This housing stands on a drone's deck ahead of two sliding batteries. It holds their plugs, seals against the tray above and carries a processor in front. Datum: deck centre, y forward, z up.

- Deck at z = 0: cable window x ±36, y 50 to 79, with a 1 mm foam seal 2 mm wider all round, working at 0.7 mm. Screws come up at (±40, 44) and (±55, 78).
- Tray underside at z = 93, held there by a spine between the batteries; 1 mm foam under it works at 0.7 mm.
- Battery fronts at y = 33. Plugs 22 x 10 mm at x = ±24.5, z = 46.5, flanged on the inside, with screws 15 mm to either side. A rubber gasket round each plug lies on the outside of the wall and seals the opening. Each battery pushes with up to 41 N.
- Processor: back at y = 92, screws at x = ±24.5, z = 25 and 59.
- Nose cover: seats at y = 95, screws at x = ±40, z = 38; its seam is at y = 86, 135 mm wide.
- A small video cable passes forward at x = -8, z = 9.

Rain reaches the outside. 10,000 a year.

Forces are small here, but there are many fixings below, in front and behind, and both top and bottom are sealed. One PC-ABS moulding holds them in place without glass fibre, and it takes thread-forming screws directly.

The tower is a box with 1.8 mm walls, open at the top so that its core draws upward. In plan it is a T: 96 mm wide at the batteries and 135 mm at the nose seam. The walls have only 0.6° of draft, which keeps the lean over 93 mm to about 1 mm.

The floor has a 0.7 mm recess for the deck seal, so the floor itself lands on the deck and sets the squeeze. Four 6.4 mm bosses inside take the deck screws.

The plug openings are 0.2 mm larger than the plugs on each side. Each plug's flange bears on the inside of the rear wall and is held by screws from behind. Bosses in front carry the processor and the nose. One slide forms the front and another the rear openings.

The model, in CadQuery:

```python
"""Tower."""

import math
import cadquery as cq

SIDES = (1, -1)
DRAFT, FINE_DRAFT = 1, 0.6  # degrees
WALL = 1.8  # of the mouldings
GASKET_GAP = 0.7
PILOT = {2.2: 1.7, 2.9: 2.3}  # cored holes for thread-forming screws


def both(*spots):
    """Each spot and its mirror image across the middle."""
    return [(s * p[0], *p[1:]) for p in spots for s in SIDES]


DECK_Y = 64.5  # middle of the deck window and its seal
DECK_WINDOW, DECK_SEAL = (72, 29), (76, 33)
TOWER_H, NECK_X, NECK_Y, WING_Y, SEAM_Y, BODY_X = 93, 48, 36, 70, 86, 67.5
TOWER_TOP = TOWER_H - GASKET_GAP
TOWER_SCREWS = both((40, 44), (55, 78))
VIDEO_HOLE = (-8, 9)  # x and z, in the tower's front
PACK_X = 37.5
PACK_Z = TOWER_H / 2
CONTACT_X, CONTACT_W, CONTACT_H, CONTACT_SCREW_X = -13, 22, 10, 15
LOWER_WELLS = both((40, 38))
WELL_Y = SEAM_Y + 9
CORE_Y = SEAM_Y + 6
CORE_Z = 42
CORE_SCREWS = both((24.5, CORE_Z - 17), (24.5, CORE_Z + 17))


def tower_plan(level, inset):
    """The tower's outline at a level, moved in by inset."""
    x0, x1 = NECK_X - inset, BODY_X - inset
    y0, y1, y2 = NECK_Y + inset, WING_Y + inset, SEAM_Y - inset
    outer, inner, seam = max(3 - inset, 0.5), 3 + inset, max(1 - inset, 0.5)
    return (
        cq.Workplane("XY", origin=(0, 0, level))
        .moveTo(x0, y0 + outer)
        .lineTo(x0, y1 - inner)
        .tangentArcPoint((inner, inner))
        .lineTo(x1 - outer, y1)
        .tangentArcPoint((outer, outer))
        .lineTo(x1, y2 - seam)
        .tangentArcPoint((-seam, seam))
        .lineTo(seam - x1, y2)
        .tangentArcPoint((-seam, -seam))
        .lineTo(-x1, y1 + outer)
        .tangentArcPoint((outer, -outer))
        .lineTo(-x0 - inner, y1)
        .tangentArcPoint((inner, -inner))
        .lineTo(-x0, y0 + outer)
        .tangentArcPoint((outer, -outer))
        .lineTo(x0 - outer, y0)
        .tangentArcPoint((outer, outer))
        .close()
        .val()
    )


def tower_shell(wall=0.0):
    slope = math.tan(math.radians(FINE_DRAFT))
    bottom = tower_plan(wall, wall + slope * (TOWER_H - wall))
    top = tower_plan(TOWER_TOP, wall + slope * GASKET_GAP)
    return cq.Workplane(obj=cq.Solid.makeLoft([bottom, top], True))


def front_pegs(spots, d, start, end, taper=0):
    """Bosses or holes along y, d across at start."""
    return (
        cq.Workplane("XZ", origin=(0, start, 0))
        .pushPoints(spots)
        .circle(d / 2)
        .extrude(start - end, taper=taper)
    )


tower = (
    tower_shell()
    .union(front_pegs(LOWER_WELLS, 6.4, WELL_Y, SEAM_Y - 1.5, -DRAFT))
    .union(front_pegs(CORE_SCREWS, 5, CORE_Y, SEAM_Y - 1.5, -DRAFT))
    .cut(tower_shell(WALL))
)

# screw bosses on the floor, 6.4 across at the top
tower = tower.union(
    cq.Workplane("XY", origin=(0, 0, 1))
    .pushPoints(TOWER_SCREWS)
    .circle(6.4 / 2 + 8 * math.tan(math.radians(DRAFT)))
    .extrude(8, taper=DRAFT)
)
tower = tower.cut(
    cq.Workplane("XY").pushPoints(TOWER_SCREWS).circle(PILOT[2.9] / 2).extrude(9)
)

# deck seal recess and window
flare = 0.2 * GASKET_GAP
seal = (
    cq.Sketch()
    .rect(DECK_SEAL[0] + 2 * flare, DECK_SEAL[1] + 2 * flare)
    .vertices()
    .fillet(6 + flare)
)
tower = tower.cut(
    cq.Workplane("XY", origin=(0, DECK_Y, 0))
    .placeSketch(seal)
    .extrude(GASKET_GAP, taper=math.degrees(math.atan(0.2)))
)
tower = tower.cut(
    cq.Workplane("XY", origin=(0, DECK_Y, -1))
    .rect(*DECK_WINDOW)
    .extrude(4)
    .edges("|Z")
    .fillet(4)
)

# front holes
tower = tower.cut(front_pegs(LOWER_WELLS, PILOT[2.9], WELL_Y, SEAM_Y - 0.5))
tower = tower.cut(front_pegs(CORE_SCREWS, PILOT[2.2], CORE_Y, SEAM_Y - 0.5))
tower = tower.cut(
    cq.Workplane("XZ", origin=(VIDEO_HOLE[0], SEAM_Y, VIDEO_HOLE[1]))
    .rect(9, 6)
    .extrude(4)
    .edges("|Y")
    .fillet(2)
)

# rear openings
for x, z in both((PACK_X + CONTACT_X, PACK_Z)):
    tower = tower.cut(
        cq.Workplane("XZ", origin=(x, NECK_Y + 4, z))
        .rect(CONTACT_W + 0.4, CONTACT_H + 0.4)
        .extrude(5)
        .edges("|Y")
        .fillet(1)
    )
    screws = [(x + s * CONTACT_SCREW_X, z) for s in SIDES]
    tower = tower.cut(front_pegs(screws, 2.8, NECK_Y + 4, NECK_Y - 1))

result = tower
```
